- Holds two live charging plates on the tail of an outdoor robot and insulates them from its metal skin; 48 V, 10 A.
- Datum: the outer face of the tail panel, midway between the plates.
- Tail panel: 2 mm aluminium, with 16.5 mm holes at 38 mm to each side and 4.5 mm holes at 62 mm to each side.
- Plates: copper, 56 × 32 × 5 mm with 3 mm corners, centred on the 38 mm positions. Their backs lie 14 mm out from the panel.
- Behind each plate a brass sleeve, 10 mm across and 20 mm long, carries the current inward. Plate, sleeve, a 15 mm brass washer and the cable lug are clamped metal to metal. Silicone round each plate holds it in this part.
- The plates must stand proud of this part, which the dock must not touch.
- Room on the panel: 90 mm to each side, 40 mm up and down.
- Rain, sun, wiping contacts. 60 a year.

Sixty insulators a year don't pay for a mould, and the shape has pockets in front and tubes behind. PA12 printed from powder makes it in one piece, dyed black.

The body is 150 × 46 mm and 16 mm deep. Each plate lies in a pocket 2 mm deep with 0.3 mm of room all round. The pocket keeps it from turning and leaves 3 mm of copper proud for the dock. Between the pockets stand 19.4 mm of nylon.

A tube 16 mm across runs back from each pocket through the panel's 16.5 mm hole. Its 10.4 mm bore takes the brass sleeve, so 2.8 mm of nylon separates live metal from the skin. The tube ends 19.5 mm from the pocket's floor, 0.5 mm short of the sleeve. Powder printing holds about 0.3 mm, so a tube as long as the sleeve could come out 0.3 mm too long, meet the 15 mm washer before the sleeve does and take clamping force from the contact. With the shorter tube the sleeve stands 0.2 to 0.8 mm proud, the clamping force passes through metal, and creep in the nylon can't loosen the contact.

Two blind holes in the back, 5 mm wide and 9 mm deep, take threaded inserts. They end 5 mm short of the plates.

The part in OpenSCAD (millimetres):

```openscad
// Charging block.

$fn = 96;

CHARGE_Y = 38;
CHARGE_PLATE = [56, 32, 5];
CHARGE_OUT = 14;
CHARGE_SLEEVE = [10, 20];
BOTH = [-1, 1];

CHARGE_SCREW_Y = CHARGE_Y + 24;
BLOCK = [150, 46, CHARGE_OUT + 2];
CORNER = 6;
eps = 0.01;


module rounded_rectangle(size, r) {
    offset(r = r)
        square([size[0] - 2 * r, size[1] - 2 * r], center = true);
}


module charging_block() {
    difference() {
        union() {
            linear_extrude(BLOCK[2])
                rounded_rectangle([BLOCK[0], BLOCK[1]], CORNER);
            // short of the sleeve, so that the washer clamps on metal
            for (s = BOTH)
                translate([s * CHARGE_Y, 0, CHARGE_OUT - CHARGE_SLEEVE[1] + 0.5])
                    cylinder(r = 8, h = CHARGE_SLEEVE[1] - 0.5);
        }

        for (s = BOTH) {
            // plate pocket
            translate([s * CHARGE_Y, 0, CHARGE_OUT])
                linear_extrude(2 + eps)
                    square([CHARGE_PLATE[0] + 0.6, CHARGE_PLATE[1] + 0.6], center = true);

            // sleeve bore
            translate([s * CHARGE_Y, 0, CHARGE_OUT - CHARGE_SLEEVE[1]])
                cylinder(d = CHARGE_SLEEVE[0] + 0.4, h = CHARGE_SLEEVE[1] + eps);

            // blind screw hole, from the back
            translate([s * CHARGE_SCREW_Y, 0, -eps])
                cylinder(d = 5, h = 9 + eps);
        }
    }
}


charging_block();
```
